A cable chain runs beside a gantry rail, and its moving end has to travel with the bridge. I'd like a bracket from the bridge's saddle to that chain end.

Datum is the outer edge of the saddle's top face. The saddle has two M6 threads, 50 mm apart along the edge and 23 mm in from it. The chain's end piece is 96 mm across and 40 mm long. Its underside must sit 66 mm above the saddle, with its middle 71 mm outside the edge. It is held by two M4 screws from above, 86 mm apart across the chain. Don't go below the saddle's top outside the edge, as the chain's lower run is there.

Expect 90 N of chain weight, and 100 N along the travel in a hard stop. Indoors. 25 a year.

The chain end sits higher than the saddle and outside it, so the bracket is a step: a foot on the saddle, an upright at its edge, and a shelf over the chain. One strip with two bends does that without a weld.

I take 5 mm S235, 80 mm wide. The weight bends the upright with about 90 × 0.074 = 6.6 Nm; on 80 × 5²/6 = 333 mm³ that is 20 MPa. The hard stop twists the upright by 100 × 0.074 = 7.4 Nm, some 3 × 7,400/(80 × 5²) = 11 MPa.

The foot is 33 mm deep with two 6.6 mm holes. The shelf's underside is 61 mm above the saddle, so its top meets the chain at 66. It reaches 126 mm out, which carries the end piece's full width. The M4 threads are cut in the shelf, so no nuts are needed over the moving chain.

It is laser cut and folded, then drilled and tapped, so that bending can't shift the holes. Tumbling takes the edges off beside the cables, and zinc plating finishes it.

CAD program (CadQuery, mm):

```python
"""X chain arm."""

import cadquery as cq

SPAN = 2500
HEAD_TOP = 1340
RAIL = 80
POST_TOP = 42
X_RAIL_Z = HEAD_TOP + RAIL / 2
SADDLE_T = 20
SADDLE_OUT = 54  # from the rail's middle to the saddle's outer edge
SADDLE_Z = X_RAIL_Z + POST_TOP
TROUGH_W = 110
TROUGH_WALL = 3
TROUGH_GAP = 30
TROUGH_Z = 1305
TROUGH_X = SPAN / 2 + RAIL / 2 + TROUGH_GAP + TROUGH_W / 2
CHAIN_W = 96
X_CHAIN_R = 100
ARM_W, ARM_T, ARM_FOOT, ARM_BOLT_IN, ARM_BOLT_PITCH = 80, 5, 33, 23, 50
CLEAR = {3: 3.4, 4: 4.5, 5: 5.5, 6: 6.6, 8: 9, 10: 11, 12: 13.5}


def spaced(count, pitch, middle=0):
    return [middle + (k - (count - 1) / 2) * pitch for k in range(count)]


def bends(*points):
    """The edges across the sheet at two corners of its section."""
    first, second = [cq.selectors.NearestToPointSelector((x, 0, z)) for x, z in points]
    return first + second


ARM_REACH = TROUGH_X - SPAN / 2 - SADDLE_OUT
X_ARM_RISE = TROUGH_Z + TROUGH_WALL + 2 * X_CHAIN_R - ARM_T - SADDLE_Z - SADDLE_T
ARM_END = ARM_REACH + TROUGH_W / 2
ARM_BOLTS = [(-ARM_BOLT_IN, y) for y in spaced(2, ARM_BOLT_PITCH)]
CHAIN_END_BOLTS = [(x, 0) for x in spaced(2, CHAIN_W - 10, ARM_REACH)]
CHAIN_END_THREAD = 4

# The folded sheet; its inside radius is its thickness.
arm = (
    cq.Workplane("XZ")
    .polyline([
        (-ARM_FOOT, 0),
        (0, 0),
        (0, X_ARM_RISE),
        (ARM_END, X_ARM_RISE),
        (ARM_END, X_ARM_RISE + ARM_T),
        (-ARM_T, X_ARM_RISE + ARM_T),
        (-ARM_T, ARM_T),
        (-ARM_FOOT, ARM_T),
    ])
    .close()
    .extrude(ARM_W / 2, both=True)
    .edges("|Y").edges(bends((-ARM_T, ARM_T), (0, X_ARM_RISE)))
    .fillet(ARM_T)
    .edges("|Y").edges(bends((0, 0), (-ARM_T, X_ARM_RISE + ARM_T)))
    .fillet(2 * ARM_T)
)

result = (
    arm
    .faces(">Z").workplane(origin=(0, 0, 0))
    .pushPoints(ARM_BOLTS)
    .hole(CLEAR[6])
    .faces(">Z").workplane(origin=(0, 0, 0))
    .pushPoints(CHAIN_END_BOLTS)
    .hole(CHAIN_END_THREAD)
)
```
